This lid protects a quadcopter's flight controller and carries a 110 g battery strapped on top, outdoors and in landings at 2 g. It rests on four M3 standoffs, 31.8 mm from the centre on both axes, and should also offer M3 holes on a 30.5 mm square for a board. Six-inch propellers turn about axes at ±88.4 mm in x and y, in a plane no lower than 4 mm above the standoffs' tops. Yearly need: 500.

The propellers decide the shape. Their radius is 76.2 mm, and the axes are 125 mm from the centre, so the discs come within 48.8 mm of it. A flat lid of 2 mm stays 2 mm below their lowest plane, which lets its corners reach about 2 mm under the discs. Anything raised by more than 2 mm there would be hit.

It is routed from PA6 sheet: flat, tough and without tooling. The outline is about 100 × 86 mm, which covers the controller with room to spare. Ten openings turn it into a lattice. They save mass, let air reach the board and give a battery strap places to pass through. Solid nylon stays round the four standoff holes and the four board holes, all 3.2 mm for M3 screws.

The part in FreeCAD (millimetres):

```python
"""Cover."""

import math
import FreeCAD as App
import Part
from FreeCAD import Vector

T = 2  # black nylon sheet. Stock runs up to 0.26 over: it is sorted into lots, and each lot is cut with its thickest reading here
M3_HOLE = 3.2
BOARD_HOLES = 30.5  # flight controller pattern, M3
COVER_HOLES = 45  # the larger flight controller pattern, turned by 45 degrees
COVER_SCREW_R = COVER_HOLES * math.cos(math.radians(45))
COVER_RIM = [(0, 36.6, 3.5), (4.1, 34.4, 1.2), (11.6, 44.2, 6), (28, 38.6, 80), (45.8, 28.6, 20), (50.4, 13.6, 0.6), (43, 18, 6.5), (36.9, 7.5, 18)]
PETAL = [(1.8, 17, 2.5), (9.5, 14.2, 4), (13, 18.4, 3), (17, 19.4, 2.5), (20, 30, 15), (16.6, 38.6, 3.6), (8.2, 35, 9)]
WING = [(22.8, 33, 1.8), (21.8, 24, 25), (18.2, 12.5, 14), (18.8, 6.8, 1.8), (32, 2.8, 2.2), (35, 15.5, 12), (43.6, 20.6, 3), (40.4, 28.4, 8), (30.5, 32.6, 25)]
DART = [(17, 5.6, 1), (17, -5.6, 1), (29.4, 0, 1.4)]
SIDES = (1, -1)
QUARTERS = [(sx, sy) for sx in SIDES for sy in SIDES]
COVER_SCREWS = [(COVER_SCREW_R, 0), (0, COVER_SCREW_R), (-COVER_SCREW_R, 0), (0, -COVER_SCREW_R)]


def flipped(corners, sx=1, sy=1):
    return [(sx * x, sy * y, r) for x, y, r in corners]


def both_x(half):
    """The half outline and its mirror image in x."""
    return half + [c for c in flipped(half, sx=-1)[::-1] if c[0]]


def both_y(half):
    return half + [c for c in flipped(half, sy=-1)[::-1] if c[1]]


def profile(corners):
    """A face through the corners, each rounded by its radius."""
    points = [Vector(x, y, 0) for x, y, _ in corners]
    arcs = []
    for i, (*_, r) in enumerate(corners):
        p = points[i]
        u = (points[i - 1] - p).normalize()
        v = (points(i + 1) - p).normalize() if callable(points) else (points[(i + 1) % len(points)] - p).normalize()
        half_angle = u.getAngle(v) / 2
        setback = r / math.tan(half_angle)
        middle = p + (u + v).normalize() * (r / math.sin(half_angle) - r)
        arcs.append((p + u * setback, middle, p + v * setback))
    edges = []
    for i, (start, middle, end) in enumerate(arcs):
        edges.append(Part.LineSegment(arcs[i - 1][2], start).toShape())
        edges.append(Part.Arc(start, middle, end).toShape())
    return Part.Face(Part.Wire(edges))


right = both_y(COVER_RIM)
cover = profile(both_x(right)).extrude(Vector(0, 0, T))

windows = []
for sx, sy in QUARTERS:
    windows.append(profile(flipped(PETAL, sx, sy)))
    windows.append(profile(flipped(WING, sx, sy)))
for s in SIDES:
    windows.append(profile(flipped(DART, sx=s)))
cover = cover.cut([w.extrude(Vector(0, 0, T)) for w in windows])

board_screws = [(sx * BOARD_HOLES / 2, sy * BOARD_HOLES / 2) for sx, sy in QUARTERS]
cover = cover.cut([Part.makeCylinder(M3_HOLE / 2, T, Vector(x, y, 0)) for x, y in board_screws + COVER_SCREWS])

result = cover
Part.show(result)
```
